The outer blades of a 380 V three-pole switch, insulated for 660 V, are moved by an earthed steel bar, 7.94 mm in diameter, and each needs an insulating piece between itself and the bar, 6,000 a year in all. With the blade's middle plane as datum, the bar ends 14 mm outboard, and a spacer on the bar meets the piece 27 mm inboard. Two live steel lugs with 13.2 mm holes hold the piece from either side of a 4.76 mm gap at the blade, reach 6.8 mm from the datum each way and bring up to 257 N across the bar. Creepage must be at least 14 mm, the air is dry, and the piece must not feed a flame.

The piece must carry the blade's push and keep live lugs from an earthed bar. Glass-filled, flame-retardant PA6 is stiff enough for the push and is injection-moulded.

A flange 20 mm across and 4.76 mm thick fills the gap between the lugs and cannot pass their 13.2 mm holes. On either side the body is 13 mm across, a slip fit in the lugs.

Inboard it runs 27 mm to the spacer, which leaves 27 - 6.8 = 20 mm of creepage. Outboard it is only 17.5 mm long. An open end there would let the floating bar slide out to the rim. That would leave 17.5 - 6.8 = 10.7 mm along the outside and 2.3 mm across the rim, 13 mm in all and below the 14 mm needed, so the sleeve is closed over the bar with 3.2 mm of plastic. The bar keeps 0.3 mm of play at this end.

The bore starts 0.2 mm wider than the bar and opens toward its single mouth at 0.6° per side, so one core pin pulls out. The outside tapers away from the flange at the same angle.

The model, in build123d:

```python
"""End sleeve."""

from build123d import *

PLAY = 0.2
LOOSE = 0.3
PITCH = 85
BLADE_T = 4.76
CORE_D, CORE_L = 7.938, 198  # floats between the closed end sleeves, so that it can't twist the blades
SLEEVE_D, SLEEVE_IN, SLEEVE_OUT, FLANGE_D, DRAFT = 13, 27, 17.5, 20, 0.6


def drafted(d, start, end, draft):
    """A round body along z that narrows from d at its start."""
    with BuildPart(mode=Mode.PRIVATE) as p:
        with BuildSketch(Plane((0, 0, start), z_dir=(0, 0, end - start))):
            Circle(d / 2)
        extrude(amount=abs(end - start), taper=draft)
    return p.part


def core_bore(waist, *mouths):
    """A slip fit on the tie bar's core, opening toward each mouth."""
    return [drafted(CORE_D + PLAY, waist, mouth, -DRAFT) for mouth in mouths]


length = SLEEVE_OUT
bore = core_bore(CORE_L / 2 + LOOSE - PITCH, -SLEEVE_IN)

with BuildPart() as p:
    Cylinder(FLANGE_D / 2, BLADE_T)
    add([drafted(SLEEVE_D, BLADE_T / 2, length, DRAFT), drafted(SLEEVE_D, -BLADE_T / 2, -SLEEVE_IN, DRAFT)])
    add(bore, mode=Mode.SUBTRACT)

result = p.part
```
